Four arms of a small quadcopter meet between two flat plates, 5 mm apart. We need the piece between the plates that sets the arms' angles.

Datum: centre line x = 0, y aft. Arm roots start from M3 screws at (±15.25, −38.25) and (±15.25, −7.75). Front arms point outward and 19.5° forward, rear arms outward and 44° aft. Each root is 13.5 mm wide and ends 3.5 mm inboard of its screw, with 1.5 mm corner radii. A second screw, 14.6 mm out along the arm, has 0.05 mm play each way.

Both plates have 2.05 mm holes for 2 mm dowels at (±18.5, −23). M3 screws must also pass at (±10, −33) and (±10, −13). Stay within x ±27, and clear of 5.5 mm hexagon posts at (±13.5, −54.5).

Each motor twists its arm by 0.2 N m in plan. An arm may swing 0.7° at most, hole errors included. We build 1,500 a year.

The swing limit decides the fit. Each root gets a notch with 0.05 mm play a side. The dowels' play in the plates lets the piece shift by up to 0.03 mm at a notch. With the outer screw's 0.05 mm, that is 0.13 mm over about 16 mm, or 0.47°, and a third of the allowance is left for hole errors.

The piece is flat and must fill a 5 mm gap, so I rout it from 5 mm phenolic laminate. The notch corners have a 1.3 mm radius, smaller than the root's 1.5 mm, so the root doesn't ride up on them.

The horns beside each notch are 3.5 mm wide and reach 3.5 mm past the screw. The motor's twist puts at most 200 / 11 = 18 N on a horn's tip, 11 mm from the outer screw. At 7 mm reach that gives 18 x 7 / (5 x 3.5² / 6) = 12 MPa, which the laminate bears easily.

The dowel holes are 1.95 mm, so the dowels press in here. One large window takes out weight between the four notches.

The model, in FreeCAD:

```python
"""Centre key. Dowelled to both plates; each arm's root slides into one of its notches"""

import math
import FreeCAD as App
import Part
from FreeCAD import Vector

ARM_T = 5
CARBON_CHAMFER = 0.4
M3_HOLE = 3.2


def paired(*places):
    """Each place and its mirror image across the centre plane."""
    return [(side * x, y) for x, y in places for side in (1, -1)]


def square(y, pitch):
    """A square hole pattern on the centre line."""
    return paired((pitch / 2, y - pitch / 2), (pitch / 2, y + pitch / 2))


STACK_Y = -23
STACK_PITCH, MINI_PITCH = 30.5, 20  # the two standard flight stack patterns, M3
STACK_SCREWS = square(STACK_Y, STACK_PITCH)
MOTORS = {"front": (95, -66.5), "rear": (92, 66.5)}  # 229.5 across the diagonal
ROOTS = {"front": STACK_SCREWS[0], "rear": STACK_SCREWS[2]}
ARM_ANGLE = {end: math.degrees(math.atan2(y - ROOTS[end][1], x - ROOTS[end][0])) for end, (x, y) in MOTORS.items()}
ROOT_W = 13.5
ROOT_TAIL = 3.5  # how far the fork reaches past the stack screw
KEY_PLAY = 0.05
KEY_REACH, KEY_HORN, KEY_CORNER = 3.5, 3.5, 1.3  # how far a notch's horns pass the stack screw, their width, and its inside radius
KEY_WINDOW = [(6, STACK_Y - 19, 2), (6, STACK_Y - 7, 3), (14, STACK_Y - 5, 2), (14, STACK_Y + 5, 2), (6, STACK_Y + 7, 3), (4, STACK_Y + 15, 2)]
DOWEL_D = 2
DOWEL_FIT = 0.05
DOWELS = paired((18.5, STACK_Y))


def on_arm(end, along, across=0):
    """A place on a left arm, measured from its stack screw."""
    angle = math.radians(ARM_ANGLE[end])
    x, y = ROOTS[end]
    return x + along * math.cos(angle) - across * math.sin(angle), y + along * math.sin(angle) + across * math.cos(angle)


def rounded(corners):
    """A closed outline through (x, y, corner radius)."""
    points = [Vector(x, y, 0) for x, y, radius in corners]
    arcs = []
    for i, (x, y, radius) in enumerate(corners):
        corner = points[i]
        back = (points[i - 1] - corner).normalize()
        ahead = (points[(i + 1) % len(points)] - corner).normalize()
        half_angle = back.getAngle(ahead) / 2
        setback = radius / math.tan(half_angle)
        middle = (back + ahead).normalize() * (radius / math.sin(half_angle) - radius)
        arcs.append((corner + back * setback, corner + middle, corner + ahead * setback))
    edges = []
    for i, (start, middle, end) in enumerate(arcs):
        edges.append(Part.LineSegment(arcs[i - 1][2], start).toShape())
        edges.append(Part.Arc(start, middle, end).toShape())
    return Part.Face(Part.Wire(edges))


def both_sides(half):
    """The corners of an outline that is symmetric about the y axis."""
    return [*half, *[(-x, y, r) for x, y, r in reversed(half)]]


def carbon_plate(edge, windows, holes, thickness):
    plate = rounded(edge).extrude(Vector(0, 0, thickness))
    top_edges = [e for e in plate.Edges if e.CenterOfMass.z > thickness - 0.01]
    plate = plate.makeChamfer(CARBON_CHAMFER, top_edges)
    for window in windows:
        plate = plate.cut(rounded(window).extrude(Vector(0, 0, thickness)))
    for diameter, places in holes:
        for x, y in places:
            plate = plate.cut(Part.makeCylinder(diameter / 2, thickness + 2, Vector(x, y, -1)))
    return plate


floor, flank = -ROOT_TAIL - KEY_PLAY, ROOT_W / 2 + KEY_PLAY
horn = [(KEY_REACH, flank + KEY_HORN, 1), (KEY_REACH, flank, 1), (floor, flank, KEY_CORNER)]
notch = [*[(u, -v, r) for u, v, r in horn], *reversed(horn)]
heel = lambda end, way: (*on_arm(end, floor - 2, way * (flank + KEY_HORN)), 2)
half = [heel("front", -1), *[(*on_arm(end, u, v), r) for end in MOTORS for u, v, r in notch], heel("rear", 1)]
holes = [(M3_HOLE, square(STACK_Y, MINI_PITCH)), (DOWEL_D - DOWEL_FIT, DOWELS)]

result = carbon_plate(both_sides(half), [both_sides(KEY_WINDOW)], holes, ARM_T)
Part.show(result)
```
